Three shafts stand 71 mm from a motor's centre line, 123 mm from each other, and each needs a gear that turns four times slower than the pinion between them and passes on up to 83 N m. The pinion has 12 teeth, module 2.5, 25 degrees, shifted by 0.33, 35.5 mm across and 12 mm long. Each shaft has a ten-tooth spline, module 2, 20 degrees, shifted by 1, 23 mm over its tips, with one tooth cut down to 10.5 mm from the axis, and circlips that leave 12 mm between them; all three shafts must be timed alike in assembly, and with oil round the teeth 9,000 gears a year go in.

Four to one on 12 teeth makes 48. Without shift, such a pair would run at 75 mm, so the teeth are shifted by -1.7 to mesh at 71. The gear then measures 115 mm over its tips, and 8 mm remain between neighbours. A stock module 2.5 hob cuts it.

At peak the teeth push with 83 / 0.0568 = 1.5 kN, which asks for hard flanks on a tough core: 16MnCr5, carburised. The blank is forged and turned. Both faces are ground to 12 mm, the width between the circlips.

The hub spline is broached through, 20 mm at its bore and 23.4 at its grooves. One groove is only 10.7 mm deep from the axis. It passes over the cut-down tooth and over no other, so the gear cannot go on out of time. The tip edges have 0.8 mm chamfers.

CAD program (build123d, mm):

```python
"""Spur gear."""

import math
from build123d import *

GEAR_TEETH, GEAR_D, GEAR_BACKLASH = 48, 115, 0.1
GEAR_MODULE, GEAR_PRESSURE, GEAR_SHIFT = 2.5, 25, -1.7  # the stock hob that gives these teeth their depth and thickness
HOB_CORNER = 0.2 * GEAR_MODULE
GEAR_W = 12
GEAR_EDGE = 0.8
SPLINE_MODULE = 2
SPLINE_TEETH = 10
SPLINE_PRESSURE = 20
SPLINE_SHIFT = 1
HUB_BORE, HUB_MAJOR = 20, 23.4  # the gear's inner spline
MASTER_FLAT, MASTER_PLAY = 10.5, 0.2  # one tooth of the shaft is cut down and one groove of the gear is shallow: the gear goes on only in time
BASE = (Align.CENTER, Align.CENTER, Align.MIN)


def polar(r, angle):
    return r * math.cos(math.radians(angle)), r * math.sin(math.radians(angle))


def root_diameter(module, teeth, shift):
    return module * (teeth - 2.5 + 2 * shift)


def involute(module, teeth, pressure_angle, shift, backlash, low, high):
    """A flank between two radii, as (radius, half the angle that the tooth takes there)."""
    pressure = math.radians(pressure_angle)
    thickness = module * (math.pi / 2 + 2 * shift * math.tan(pressure)) - backlash
    flank = []
    for r in (low + (high - low) * (k / 6) ** 1.5 for k in range(7)):
        here = math.acos(module * teeth / 2 * math.cos(pressure) / r)
        flank.append((r, math.degrees(thickness / (module * teeth) + math.tan(pressure) - pressure - math.tan(here) + here)))
    return flank


def gear_root():
    """The fillet that the hob's corner leaves, from the root circle up to the involute, in the same form."""
    pressure, pitch_r = math.radians(GEAR_PRESSURE), GEAR_MODULE * GEAR_TEETH / 2
    centre = root_diameter(GEAR_MODULE, GEAR_TEETH, GEAR_SHIFT) / 2 + HOB_CORNER
    aside = GEAR_MODULE * (math.pi / 4 - 1.25 * math.tan(pressure)) + GEAR_BACKLASH / 2 - HOB_CORNER * (1 - math.sin(pressure)) / math.cos(pressure)
    curve = []
    for slope in (k / 8 / math.tan(pressure) for k in range(9)):
        rolled, lean = (pitch_r - centre) * slope, math.atan(slope)
        x, y = centre - HOB_CORNER * math.cos(lean), rolled + HOB_CORNER * math.sin(lean)
        curve.append((math.hypot(x, y), 180 / GEAR_TEETH - math.degrees(math.atan2(y, x) - (rolled - aside) / pitch_r)))
    return curve


def toothed_outline(teeth, *curves):
    """Teeth whose flanks follow the curves from root to tip, with a gap on +X."""
    (root, foot), (tip, crest), pitch = curves[0][0], curves[-1][-1], 360 / teeth
    with BuildSketch() as outline:
        with BuildLine():
            for middle in ((k + 0.5) * pitch for k in range(teeth)):
                for curve in curves:
                    for side in (-1, 1):
                        Spline(*[polar(r, middle + side * half) for r, half in curve])
                RadiusArc(polar(tip, middle - crest), polar(tip, middle + crest), -tip)
                RadiusArc(polar(root, middle + foot), polar(root, middle + pitch - foot), -root)
        make_face()
    return outline.sketch


def gear_outline(tip_d):
    root = gear_root()
    return toothed_outline(GEAR_TEETH, root, involute(GEAR_MODULE, GEAR_TEETH, GEAR_PRESSURE, GEAR_SHIFT, GEAR_BACKLASH, root[-1][0], tip_d / 2))


def spline_outline(play, minor, major, flat):
    """The spline, with its master tooth on +Y."""
    with BuildSketch() as outline:
        add(toothed_outline(SPLINE_TEETH, involute(SPLINE_MODULE, SPLINE_TEETH, SPLINE_PRESSURE, SPLINE_SHIFT, play, minor / 2, major / 2)))
        with Locations((0, flat)):
            Rectangle(major, major, align=(Align.CENTER, Align.MIN), mode=Mode.SUBTRACT)
    return outline.sketch


def hub_outline():
    return spline_outline(0, HUB_BORE, HUB_MAJOR, MASTER_FLAT + MASTER_PLAY)


with BuildPart() as gear:
    Cylinder(GEAR_D / 2, GEAR_W, align=BASE)
    chamfer(gear.edges().filter_by(GeomType.CIRCLE), GEAR_EDGE)
    with BuildSketch():
        Circle(GEAR_D / 2 + GEAR_MODULE)
        add(gear_outline(GEAR_D + GEAR_EDGE), mode=Mode.SUBTRACT)
        add(hub_outline())
    extrude(amount=GEAR_W, mode=Mode.SUBTRACT)

result = gear.part
```
